- Joins a removable propulsion pod to the tube that holds it under a boat.
- Datum: the centre of the joint face, on the tube's axis; y runs fore and aft.
- Above: an aluminium tube, 30 mm outside and 22 mm inside, and ahead of it an 8 mm web.
- Below: a flat on the pod, 74.9 mm wide, in a pocket 90.4 mm long. A rubber ring in the flat seals between diameters of 26 and 34 mm.
- Four M6 bolts come up from the pod at x = ±29, y = ±33, and stand 9 mm above the joint face.
- An electric plug, 19 mm across, and a socket with a hexagon 22 mm over its corners stand in the middle.
- Loads: pod weight of 7 kg, 28 N of thrust, and 180 N sideways, 30 mm below the face. Most of the pod lies aft of the tube, so its weight and the sideways load act about 100 mm aft of the tube's axis.
- Permanently in sea water.
- Two a year.

This is a flange: flat below for the seal, weldable above, and threaded so that the pod comes off from underneath. A rectangle of 12 mm 5052-H32 plate, laser cut, serves for both.

At 72 x 90 mm it fills the pod's flat and drops into the pocket with 0.2 mm at each end. The grip of the bolts carries the thrust, and the pocket's ends catch the foot if it ever slips by 0.2 mm. The 12 mm thickness gives the bolts 9 mm of M6 thread, one and a half diameters, with 3 mm to spare.

The sideways load tips the joint with 180 x 30 = 5400 N mm. Across bolts 58 mm apart that is 93 N, shared by two. As it acts 100 mm aft, it also twists the joint with 180 x 100 = 18000 N mm. On four bolts 44 mm from the centre that is 102 N each, besides 45 N each of plain side load. The weight, 69 N, tips the joint aft with 6900 N mm: across 66 mm that is 105 N, again shared by two. An M6 bolt carries thousands of newtons, so M6 is ample.

The central hole is 24 mm. It passes the socket's 22 mm hexagon, yet stays inside the ring's 26 mm, so the rubber always meets solid metal. The tube's wall has 3 mm of plate beneath it for the weld.

The part in OpenSCAD (millimetres):

```openscad
// Strut foot.

$fn = 96;

eps = 0.01;

foot = [72, 90, 12];
foot_corner_r = 5;
foot_holes = corners(29, 33);
foot_hole_d = 6;
foot_bore = 24;

function corners(x, y) = [[x, y], [-x, y], [-x, -y], [x, -y]];

// Holes along z, from z0 to z1.
module drill(places, d, z0, z1) {
    for (p = places)
        translate([p[0], p[1], min(z0, z1) - eps])
            cylinder(d = d, h = abs(z1 - z0) + 2 * eps);
}

difference() {
    linear_extrude(foot[2])
        offset(r = foot_corner_r)
            square([foot[0] - 2 * foot_corner_r, foot[1] - 2 * foot_corner_r], center = true);
    drill([[0, 0]], foot_bore, 0, foot[2]);
    drill(foot_holes, foot_hole_d, 0, foot[2]);
}
```
